Inside a quadcopter's shell, a plate closes the frame above the four arm roots and carries the electronics. 150 are needed a year. Positions are in mm from the aircraft's centre, x across and y aft.

- Arm roots lie on the diagonals, their flat tops against the plate's underside. M3 bolts pass through at radii 99 and 112 and pull up to shell bosses 8 in diameter.
- Four M3 posts at (±40, ±40).
- Flight controller, 42 g, 39 × 54, bonded at the centre on a soft pad.
- Radio, 45 g, 50 × 30, centred at y −46, on M2 screws at x ±21, y −57 and −35. Their pressed nuts need 3.7 holes. It gives off heat underneath.
- Room: 120 from the centre along each diagonal.
- A 2 g gust puts 310 N on each arm's bolt pair.

The electronics weigh under 100 g, and the arm bolts pinch the plate between flat root and boss rather than bending it. So 2 mm phenolic laminate is enough, routed from sheet.

A 64 × 136 mm middle carries both units. Four tabs, 20 mm wide, follow the diagonals out to 118 mm and take the arm bolts; the posts fall on the same lines. I round the corners where tabs meet the middle to 6 mm, so they don't start cracks.

A 30 × 22 mm window lets air reach the radio's underside and still leaves material round its four 3.7 mm nut holes. A second window, 44 × 22 mm, lies aft. Bolt and post holes are 3.4 mm, which gives M3 screws room to line up with the frame.

The model, in FreeCAD:

```python
"""Deck."""

import math
import FreeCAD as App
import Part
from FreeCAD import Vector


def sin(angle):
    return math.sin(math.radians(angle))


def cos(angle):
    return math.cos(math.radians(angle))


def polar(radius, *angles):
    return [(radius * cos(a), radius * sin(a)) for a in angles]


def mirrored(*quarter):
    """A quarter's points, repeated anticlockwise in all four quarters."""
    half = [*quarter, *((-x, y) for x, y in reversed(quarter))]
    return [*half, *((-x, -y) for x, y in half)]


ARM_ANGLES = (45, 135, 225, 315)
THICK = 2
CLEAR = {2: 2.2, 2.5: 2.7, 3: 3.4, 4: 4.5}
FRAME_BOLT_R = (99, 112)
DECK_POSTS = mirrored((40, 40))
DECK_W, DECK_L, DECK_TAB_W, DECK_TAB_END, DECK_FILLET = 64, 136, 20, 118, 6
DECK_WINDOW_Y, DECK_WINDOW_W, DECK_WINDOW_L, RADIO_WINDOW_W = 48, 44, 22, 30
PLATE_CORNER_R = 3
RADIO_Y = -46
RADIO_SCREWS = mirrored((21, 11))
RADIO_NUT_HOLE = 3.7
FRAME_BOLTS = [p for a in ARM_ANGLES for r in FRAME_BOLT_R for p in polar(r, a)]
RADIO_BOLTS = [(x, RADIO_Y + y) for x, y in RADIO_SCREWS]


def plate(width, length, y=0):
    """A plate centred on (0, y), standing on the XY plane."""
    return Part.makeBox(width, length, THICK, Vector(-width / 2, y - length / 2, 0))


def round_corners(shape, radius):
    """Fillet all the upright edges of a plate."""
    upright = [e for e in shape.Edges if abs(e.tangentAt(e.FirstParameter).z) > 0.9]
    return shape.makeFillet(radius, upright)


def hole(x, y, radius):
    return Part.makeCylinder(radius, THICK + 2, Vector(x, y, -1))


tabs = [
    plate(2 * DECK_TAB_END, DECK_TAB_W).rotated(Vector(0, 0, 0), Vector(0, 0, 1), a)
    for a in ARM_ANGLES[:2]
]
deck = plate(DECK_W, DECK_L).multiFuse(tabs).removeSplitter()
deck = round_corners(deck, DECK_FILLET)

cuts = [
    round_corners(plate(DECK_WINDOW_W, DECK_WINDOW_L, DECK_WINDOW_Y), 2 * PLATE_CORNER_R),
    # air for the radio's underside
    round_corners(plate(RADIO_WINDOW_W, DECK_WINDOW_L, RADIO_Y), 2 * PLATE_CORNER_R),
]
cuts += [hole(x, y, CLEAR[3] / 2) for x, y in FRAME_BOLTS + DECK_POSTS]
cuts += [hole(x, y, RADIO_NUT_HOLE / 2) for x, y in RADIO_BOLTS]

result = deck.cut(cuts)
Part.show(result)
```
